The spindle carries the end of a turned workpiece and rotates with it, at up to 2,500 rpm, in a lathe's live centre. Positions are from the front face of its main bearing's inner ring, forward positive.

- Taper roller bearing: bore 30, from -17 to 0, pressed on from behind.
- Thrust bearing: bore 30, from 2.5 to 13.5, fitted over the point; a spring holds it rearward with 120 N.
- Needle bearing for a 16 mm shaft, without inner ring, from -83 to -63.
- The housing's bore between the two radial bearings is 24.5.
- Seal lip for a 28 mm shaft, at 16.5 to 20.5; fixed cap up to 22.5.
- Work: 60° centre holes up to 10.6 across. The tip lies at 63 to 83, and the first 20 mm behind it is at most 14 thick.
- Loads at the point: 3.1 kN sideways, 5.9 kN rearward.
- Quantity: 5,000 a year.

With no inner ring, the needles roll on the spindle itself, so the tail must be as hard as a bearing. I use 100Cr6, turned from bar, hardened through to about 61 HRC and ground. That hardness also suits the point.

The point is 12.5 mm thick, which covers a 10.6 mm hole, and its tip is at 69.5. At its root 3.1 kN acts on a 16.5 mm lever, giving 266 MPa, or about 380 with the notch effect of the 4 mm radius; the steel endures 700 or more. A cone then opens to the 28 mm nose, where the seal runs.

A 36 mm collar, 2.5 mm thick, separates inner ring and thrust bearing and takes the thrust. An undercut behind it lets the wheel run out. The stem is 23.5 mm, leaving 0.5 mm all round in the housing. The 20 mm needle bearing runs on a 21.8 mm track. A centre hole in the tail supports the part in the lathe.

CAD program (build123d, mm):

```python
"""Spindle."""

from math import radians, tan
from build123d import *

FRONT_BORE = 30
FRONT_W = 17
THRUST_BORE = 30
THRUST_W = 11
NEEDLE_BORE, NEEDLE_D, NEEDLE_W = 16, 24, 20  # needle bearing NK 16/20, ISO 1206
SEAL_BORE = 28
WASHER_T = 3
SHAFT_M5 = 0.015
SHAFT_J6 = 0.005
EDGE = 0.5
CENTRE_SLOPE = tan(radians(30))  # of the 60 degree centre seats, DIN 332
FRONT_Z0 = 126
FRONT_Z1 = FRONT_Z0 + FRONT_W
PASSAGE_D = NEEDLE_D + 0.5  # the needle bearing goes in from the front
NEEDLE_Z0 = 60
NOSE_D, NOSE_L, NOSE_ANGLE = SEAL_BORE, 69.5, 50
POINT_D, POINT_L, POINT_ANGLE = 12.5, 22.5, 60  # for centre holes to DIN 332
POINT_R = 4  # blends the slim point into the cone, against fatigue
TIP_D = 0.6  # the very tip is blunted
POINT_Z0 = NOSE_L - POINT_L
POINT_Z1 = NOSE_L - (POINT_D - TIP_D) / 2 / tan(radians(POINT_ANGLE / 2))
CONE_Z = POINT_Z0 - (NOSE_D - POINT_D) / 2 / tan(radians(NOSE_ANGLE / 2))
COLLAR_D, COLLAR_L = 36, 2.5  # between the inner ring and the shaft washer
THRUST_SEAT_D, THRUST_SEAT_Z = THRUST_BORE + SHAFT_J6, COLLAR_L + THRUST_W - WASHER_T
JOURNAL_D, JOURNAL_L = FRONT_BORE + SHAFT_M5, FRONT_W
UNDERCUT_D, UNDERCUT_W, UNDERCUT_R = FRONT_BORE - 0.6, 2.5, 0.8  # DIN 509 E
COLLAR_R = 0.5  # clears the shaft washer's corner
STEM_D, STEM_L, RAMP_L = PASSAGE_D - 1, FRONT_Z1 - NEEDLE_Z0 + EDGE, 5
RACE_D, RACE_L, RACE_R = NEEDLE_BORE + SHAFT_J6, NEEDLE_W + 3, 2  # the needles run on it
RACE_Z = RACE_L - STEM_L
CENTRE_D, PILOT_D, PILOT_L = 4.25, 2, 4  # centre hole DIN 332 A
CENTRE_DEPTH = CENTRE_D / 2 / CENTRE_SLOPE
UP = (Align.CENTER, Align.CENTER, Align.MIN)


def disc(d, z0, z1, mode=Mode.ADD):
    with Locations((0, 0, z0)):
        Cylinder(d / 2, z1 - z0, align=UP, mode=mode)


def bore(d, z0, z1):
    disc(d, z0, z1, Mode.SUBTRACT)


def rim(piece, d, z):
    """The circular edge of diameter d at height z."""
    return [e for e in piece.edges().filter_by(GeomType.CIRCLE)
            if abs(2 * e.radius - d) < 0.001 and (e.arc_center - Vector(0, 0, z)).length < 0.001]


with BuildPart() as spindle:
    with BuildSketch(Plane.XZ):
        Polygon((0, CENTRE_DEPTH - STEM_L), (CENTRE_D / 2, -STEM_L),
                (RACE_D / 2, -STEM_L), (RACE_D / 2, RACE_Z),
                (STEM_D / 2, RACE_Z + RAMP_L), (STEM_D / 2, -JOURNAL_L - RAMP_L),
                (JOURNAL_D / 2, -JOURNAL_L), (JOURNAL_D / 2, -UNDERCUT_W),
                (UNDERCUT_D / 2, -UNDERCUT_W / 2), (UNDERCUT_D / 2, 0),
                (COLLAR_D / 2, 0), (COLLAR_D / 2, COLLAR_L),
                (THRUST_SEAT_D / 2, COLLAR_L), (THRUST_SEAT_D / 2, THRUST_SEAT_Z),
                (NOSE_D / 2, THRUST_SEAT_Z + WASHER_T), (NOSE_D / 2, CONE_Z),
                (POINT_D / 2, POINT_Z0), (POINT_D / 2, POINT_Z1),
                (TIP_D / 2, NOSE_L), (0, NOSE_L), align=None)
    revolve(axis=Axis.Z)
    bore(PILOT_D, -STEM_L, PILOT_L - STEM_L)
    fillet(rim(spindle, UNDERCUT_D, 0), UNDERCUT_R)
    fillet(rim(spindle, THRUST_SEAT_D, COLLAR_L), COLLAR_R)
    fillet(rim(spindle, POINT_D, POINT_Z0), POINT_R)
    fillet(rim(spindle, RACE_D, RACE_Z), RACE_R)
    chamfer(rim(spindle, RACE_D, -STEM_L), EDGE)

result = spindle.part
```
